The piston that feeds grease from a barrel has to be drawn back by hand for reloading, and the part that does it is yours. Heights count from the barrel's outer end face.

At home, the feed piston's 20 mm top washer, with a 6.4 mm hole, lies with its upper face at 173.5 mm; the barrel's ceiling is at 180 mm, and grease must still flow past. Pulling must catch this washer and draw it down 125 mm against 67 N; pushing back must leave the washer where it is.

On the way down the part runs through a rubber wiper of 5.6 mm bore, guide holes of 6.4 mm at 40 mm and at the end face, and a locking plate with a 6.2 mm hole 10 mm up that bites a 6 mm round. Below the end face comes a handle tapped M6, 15 mm deep, its hub touching that face at home. We build 50,000 a year.

A plain 6 mm round suits the wiper, the guides and the locking plate at once, and lets the part slide back through the feed piston. Only its top needs a shape: a head 10 mm across and 2.5 mm high, which catches the washer's 6.4 mm hole with 1.8 mm a side. Its top is at 176 mm, leaving 4 mm below the ceiling for the grease. The edge is rounded 0.8 mm.

The rod is 188 mm long, so it ends 12 mm below the end face and fills 12 mm of the handle's thread. The M6 thread is 13 mm long and stops 1 mm above that face at home, well short of the locking plate, which always bites plain rod.

The head takes 196 mm³, or 7 mm of wire, little more than one diameter, so it is upset in one go. I head it from C10C wire, roll the thread and zinc plate it.

The model, in FreeCAD:

```python
"""Follower rod, from its head's top at z = 0 down; at home that top is 176 mm above the barrel's outer end face.
END_Z and ROD_TOP count from a level 165 mm above that face."""

import FreeCAD as App
import Part
from FreeCAD import Vector

END_Z = -165
ROD_D = 6
ROD_TOP = 11
ROD_HEAD = (10, 2.5)
ROD_THREAD = 13
ROD_L = ROD_TOP - END_Z + ROD_THREAD - 1

head, high = ROD_HEAD

cap = Part.makeCylinder(head / 2, high, Vector(0, 0, -high))
top_edges = [e for e in cap.Edges if e.BoundBox.ZMin > -high / 2]
cap = cap.makeFillet(0.8, top_edges)

rod = Part.makeCylinder(ROD_D / 2, ROD_L - high, Vector(0, 0, -ROD_L))

result = cap.fuse(rod).removeSplitter()
Part.show(result)
```
